A gear case on a machine-tool rotary table has a side opening, 29 mm wide and 56 mm high with 7 mm corners, through which a fitter adjusts the worm's backlash; this part closes it. It presses a 1 mm nitrile gasket down to 0.8 mm on the case's flat, machined side. From the opening's centre, the joint to the next housing runs 19.5 mm to one side, and an oil sight glass begins 20.5 mm to the other; above and below there is room for 50 mm each way. Oil splashes inside without pressure, coolant and chips strike outside all day, and the part comes off whenever backlash is set. Production is 50 a year.

A flat plate is all that an unpressurised opening needs: S235, 4 mm thick, laser cut and painted against coolant.

The width is settled by the neighbours. At 37 mm the plate stops 1 mm short of the housing joint and 2 mm short of the sight glass, and it laps the opening by 4 mm on each long side. That is too narrow for screws, since an M5 clearance hole alone is 5.5 mm. The height is free, so I make it 86 mm and put all four M5 screws in the 15 mm laps at the ends, at 11 mm either side of the middle and 35 mm above and below it.

The screw rows are then 70 mm apart, and the plate's stiffness must press the gasket between them; hence 4 mm and not thin sheet. Four screws keep removal quick.

The part in CadQuery (millimetres):

```python
"""Hatch cover."""

import cadquery as cq

CLEARANCE = {3: 3.4, 4: 4.5, 5: 5.5, 6: 6.6, 8: 9, 10: 11, 12: 13.5, 16: 17.5}
HATCH_COVER_SIZE, HATCH_COVER_T = (37, 86), 4
HATCH_SCREWS = [(x, y) for x in (-11, 11) for y in (-35, 35)]

result = (
    cq.Workplane("XY")
    .box(*HATCH_COVER_SIZE, HATCH_COVER_T, centered=(True, True, False))
    .edges("|Z")
    .fillet(4)
    .faces(">Z")
    .workplane(origin=(0, 0, HATCH_COVER_T))
    .pushPoints(HATCH_SCREWS)
    .hole(CLEARANCE[5])
)
```
